Two of these carry a 2750 kg transformer on its base channels. Each fills the space between one channel and the frame's lower clamp, which crosses it. Dimensions run from the crossing's centre.

- Channel: 100 mm wide, open downward, walls 6 mm thick. Its top has two 17.5 mm holes, 100 mm either way along it, for M16 x 30 bolts put in from below with 4 mm washers.
- Clamp: underside 30 mm above the channel. Its side walls' outer faces are 160 mm either way along the channel; ribs inside it stand 45 mm to each side of the channel's middle.
- Fans slide in along the channel from both ends. Their rails must stop 186 mm from the centre, over their bolt holes. Guides on them pass 51 mm to the inboard side, 11 to 17 mm above the channel, and need 1 mm of play.
- Load: 13.5 kN down, and as much across the channel in a 1 g jolt.
- Yearly need: 300.

This part has to pass the weight down, take two bolts from below and act as a stop for the fans. One solid block of S235 flat bar does all three: 100 x 372 x 30 mm, sawn, drilled and tapped, then welded under the clamp.

The clamp closes the top, so no nut could be reached there. The two holes are therefore tapped M16 right through. After 4 mm of washer and 6 mm of channel, a 30 mm bolt has 20 mm of thread in the block and ends 10 mm short of the clamp. In a 1 g jolt each bolt takes 13.5/2 = 6.75 kN, or 43 MPa on its 157 mm² thread section, even without friction.

The length of 372 mm puts both ends at 186 mm, where the rails stop; the block so runs 26 mm past each side wall of the clamp. The width of 100 mm puts solid steel between the clamp's ribs and the channel's walls, and leaves the fans' guides their 1 mm.

The model, in OpenSCAD:

```openscad
// Foot. Runs out past both legs of the clamp; its ends stop the fans' rails over their bolt holes.

$fn = 96;

BASE_W = 100;
FAN_Y = 281;
RAIL_Y = 95;
FOOT_T = 30;
FOOT_L = 2 * (FAN_Y - RAIL_Y);
FOOT_BOLT_Y = 100;
BOTH = [-1, 1];
FOOT_HOLES = [for (s = BOTH) [0, s * FOOT_BOLT_Y]];
length = BASE_W;
width = FOOT_L;
thick = FOOT_T;
holes = [for (p = FOOT_HOLES) [p[0], p[1], 16]];

module outline() {
    difference() {
        square([length, width], center = true);
        for (h = holes)
            translate([h[0], h[1]])
                circle(d = h[2]);
    }
}

linear_extrude(height = thick)
    outline();
```
